In a drop-out fuse holder, a small sprung lever turns on the same axis as the holder's own hinge. This pin is that axis. Datum: the mid-plane.

- It passes through a bronze body with a 6.1 mm bore, 68 mm long over its two hollow stubs.
- Between the stubs it carries a lever with two 1.5 mm ears, 6.1 mm holes, outer faces 16.2 mm apart, and a brass bush of 6.2 mm bore.
- The stubs are 11 mm outside and drop into open pockets 11.6 mm wide. Nothing on the pin may catch there.
- The lever turns 55°. It must stay free.
- When the holder falls open, each stub takes a short blow estimated at 5 kN, 3.3 mm from the body; the pin backs up the hollow stub.
- It goes in last, from one side, and must never work loose.
- Outdoors, unpainted. 20,000 a year.

A semi-tubular pin goes in from one side, and its hollow end is then rolled over. Cold-headed 304 resists weather without a coating that would tighten the fit.

The shank is 6 mm, with 0.1 mm play in the bore, so the lever turns freely. The head is 9 mm across and 1.2 mm thick, and the rolled end is 8.5 mm. Both are smaller than the 11 mm stubs, so the holder still lifts out of its pockets.

The end is drilled 4.2 mm, only 2 mm deep below the rolled lip. The 0.9 mm wall rolls easily, while the shank stays solid at the stubs' roots, where they are sheared.

There its 28 mm² stands in reserve behind the hollow stub's 66 mm²: with 0.1 mm play, the pin takes no share of the blow until the stub has given that far. The stub alone takes the 5 kN, at about 76 MPa of mean shear, and the 3.3 mm lever adds about 140 MPa of bending at its root. Across so thick a tube the shear peaks at about 1.9 times its mean, or 144 MPa. The body's cast aluminium bronze yields at about 100 MPa in shear and 180 MPa in tension, so a full blow can bend the stub slightly at its root. It should not break, for this bronze parts only at about 500 MPa in tension, and once it has given 0.1 mm the pin helps to hold it, well within the pockets' 0.6 mm of room. As the 5 kN is an estimate, drop tests must still show that the stubs lift out freely after repeated falls.

The model, in OpenSCAD:

```openscad
// Flipper pin.

$fn = 96;

eps = 0.01;

cheek_out = 33.5;
flipper_grip = 2 * cheek_out + 1;

pin_d = 6;
pin_head = 9;
pin_head_t = 1.2;
pin_bore = 4.2;
pin_roll = 8.5;
pin_roll_t = 0.8;
pin_deep = 2;

// A semi-tubular pin, its hollow end rolled over.
module pin(grip, d, head, head_t, bore, roll, roll_t, deep) {
    difference() {
        union() {
            cylinder(d = d, h = grip + 2 * eps, center = true);
            translate([0, 0, -grip / 2 - head_t])
                cylinder(d = head, h = head_t);
            translate([0, 0, grip / 2])
                cylinder(d = roll, h = roll_t);
        }
        translate([0, 0, grip / 2 - deep])
            cylinder(d = bore, h = deep + roll_t + eps);
    }
}

pin(flipper_grip, pin_d, pin_head, pin_head_t, pin_bore, pin_roll, pin_roll_t, pin_deep);
```
